One carrier is needed for the three circuit boards in a kiosk's torso. Seen from the boards' side, with heights from the torso's underside and x from its middle:

- Computer, 170 mm square, 480 g, centred at x 37, height 109. M3 holes at (-41.7, 183.8), (115.7, 161), (-41.7, 28.9) and (115.7, 28.9).
- Power board, 64 x 70 mm, centred at (-82, 59), M3 holes 54 x 60 apart.
- Control board, 64 x 100 mm, centred at (-82, 149), M3 holes 54 x 90 apart.

Behind it stand four posts with M4 threads at x ±100, heights 18 and 204. The carrier comes out forward with them, through an opening from x -132 to 132 and up to height 232.

The computer has no fan, and the air may reach 45 °C. 1,000 a year.

Under 1 kg of boards needs little strength, so I take a flat plate of 5052 aluminium, 2 mm thick and laser-cut. It is light and needs no coating indoors.

The plate is 248 x 200 mm, from x -122 to 126 and from height 11 to 211. All three boards lie within it, and it passes the opening with at least 6 mm at each side. A window of 110 x 110 mm behind the computer lets air reach the back of that board and takes out 64 g.

Twelve 5.4 mm holes take press-in M3 standoffs, which hold the boards clear of the metal and let every screw go in from the boards' side. Four 4.5 mm holes fit the M4 screws into the posts.

The part in CadQuery (millimetres):

```python
"""Tray."""

import cadquery as cq

THICK = 2
CLEAR = {2.2: 2.5, 2.5: 2.8, 2.9: 3.2, 3: 3.4, 4: 4.5, 5: 5.5, 6: 6.6}
BOARD_POST_D = 5.4


def grid(xs, ys):
    return [(x, y) for x in xs for y in ys]


def pair(half, middle=0):
    return middle - half, middle + half


TRAY, TRAY_MIDDLE = (248, 200), (2, 111)
TRAY_POSTS = grid(pair(100), pair(93, TRAY_MIDDLE[1]))
COMPUTER_AT = (37, 109)
COMPUTER_HOLES = [(-78.74, 74.84), (78.74, 51.98), (-78.74, -80.1), (78.74, -80.1)]  # mini-ITX holes C, F, H and J
POWER_AT = (-82, 59)
POWER_HOLES = grid(pair(27), pair(30))
CONTROL_AT = (-82, 149)
CONTROL_HOLES = grid(pair(27), pair(45))


def rounded(width, height, r, at=(0, 0)):
    return cq.Workplane("XY").center(*at).rect(width, height).extrude(-THICK).edges("|Z").fillet(r)


TRAY_STANDOFFS = [(at[0] + x, at[1] + y) for at, points in ((COMPUTER_AT, COMPUTER_HOLES), (POWER_AT, POWER_HOLES), (CONTROL_AT, CONTROL_HOLES)) for x, y in points]

tray = (
    rounded(*TRAY, 6, TRAY_MIDDLE)
    .cut(rounded(110, 110, 15, COMPUTER_AT))
    .faces(">Z").workplane(origin=(0, 0, 0))
    .pushPoints(TRAY_POSTS).hole(CLEAR[4])
    .faces(">Z").workplane(origin=(0, 0, 0))
    .pushPoints(TRAY_STANDOFFS).hole(BOARD_POST_D)
)

result = tray
```
